A fixed axle carries the track's idler on a tracked rover and joins the track frame to the chassis. Distances run from its inboard end face, which bears on a chassis post and takes an M10 bolt. Two frame plates with slots 15.3 mm wide lie at 28.5 to 38.5 and 94.5 to 104.5 mm; between them sit bearings of 15 mm bore. On each plate's outward side, from 23.5 and from 104.5 mm, lies a 5 mm eccentric of 15.2 mm bore with a 4.8 mm wide tab, 6.3 mm from the axis. Turning the axle from its outer end must turn both, to tension the track; then a 2.5 mm washer and an M12 nut, at 35 N m, clamp everything. The ground pushes up with 600 N at 66.5 mm. Nothing may pass the track's edge at 125.5 mm. It is wet and muddy; we need 100 a year.

One piece has to carry, clamp and adjust, so I turn it from C45 steel and zinc plate it. A collar 25 mm across and 23.5 mm long gives the bolted joint a broad face and the inner eccentric a shoulder. The 14.98 mm seat ends at 107.5 mm, 2 mm inside the outer eccentric, so the nut clamps the stack even when plates come thin.

A 5 mm keyway runs along the seat and out into the collar. Its floor lies 6.1 mm from the axis, just clear of the M12 thread. At the collar's shoulder 600 N x 43 mm = 25.8 N m, on about 280 mm³ at the keyway, gives 92 MPa.

A 5 mm hexagon socket in the outer end takes the key. The nut pulls with about 35 / (0.2 x 0.012) = 14.6 kN, or 210 MPa in the 9.4 mm thread relief. The end lies flush with the track's edge.

CAD program (CadQuery, mm):

```python
"""Idler axle."""

import math

import cadquery as cq

LEAD_IN = 0.5
WIDTH = 605
TRACK_W = 118
TRACK_X = (WIDTH - TRACK_W) / 2
WHEEL_W = 28  # hub, idler and rollers
BEARING_BORE = 15
BEARING_W = 7
SHAFT_D = BEARING_BORE - 0.02
SPACER_L = WHEEL_W - 2 * BEARING_W
FRAME_T, FRAME_GAP = 10, WHEEL_W + 2 * SPACER_L
ECCENTRIC_T = 5
AXLE_COLLAR_D, AXLE_TAP = 25, 17.5
AXLE_SHORT = 2  # the seat ends so far inside the outer eccentric, so that the nut clamps the stack on thin plates too
AXLE_KEYWAY_W = 5
AXLE_KEYWAY_AT = 6.1
AXLE_KEYWAY_R = 2
AXLE_THREAD, AXLE_THREAD_L, AXLE_CHAMFER, AXLE_RELIEF_D, AXLE_RELIEF_L = 12, 18, 1.2, 9.4, 3
AXLE_SOCKET, SOCKET_PLAY, AXLE_SOCKET_L, AXLE_PILOT_L = 5, 0.1, 6, 9  # for the hexagon key that turns it
PROFILE = 30
ARM_X = 158
POST_T = 4
FRAME_IN = TRACK_X - FRAME_GAP / 2 - FRAME_T
FRAME_OUT = TRACK_X + FRAME_GAP / 2 + FRAME_T
AXLE_X = ARM_X + PROFILE / 2 + POST_T
AXLE_COLLAR_L, AXLE_SEAT_END = FRAME_IN - ECCENTRIC_T - AXLE_X, FRAME_OUT + ECCENTRIC_T - AXLE_SHORT - AXLE_X
AXLE_L = AXLE_SEAT_END + AXLE_THREAD_L


def make_idler_axle():
    axle = (
        cq.Workplane("XY")
        .circle(AXLE_COLLAR_D / 2)
        .extrude(AXLE_COLLAR_L)
        .faces(">Z")
        .workplane()
        .circle(SHAFT_D / 2)
        .extrude(AXLE_SEAT_END - AXLE_COLLAR_L)
        .faces(">Z")
        .edges()
        .chamfer(LEAD_IN)
        .faces(">Z")
        .workplane()
        .circle(AXLE_RELIEF_D / 2)
        .extrude(AXLE_RELIEF_L)
        .faces(">Z")
        .workplane()
        .circle(AXLE_THREAD / 2)
        .extrude(AXLE_THREAD_L - AXLE_RELIEF_L)
        .faces(">Z")
        .edges()
        .chamfer(AXLE_CHAMFER)
    )
    axle = axle.faces("<Z").workplane().hole(10, AXLE_TAP)
    keyway = (  # the keyway runs out in the collar
        cq.Workplane("XY")
        .box(AXLE_COLLAR_D, AXLE_KEYWAY_W, AXLE_L, centered=(False, True, False))
        .edges("|X")
        .fillet(AXLE_KEYWAY_R)
        .translate((AXLE_KEYWAY_AT, 0, AXLE_COLLAR_L - AXLE_KEYWAY_R))
    )
    socket = (
        cq.Workplane("XY", origin=(0, 0, AXLE_L))
        .polygon(6, (AXLE_SOCKET + SOCKET_PLAY) / math.cos(math.pi / 6))
        .extrude(-AXLE_SOCKET_L)
    )
    return axle.cut(keyway).faces(">Z").workplane().hole(AXLE_SOCKET, AXLE_PILOT_L).cut(socket)


result = make_idler_axle()
```
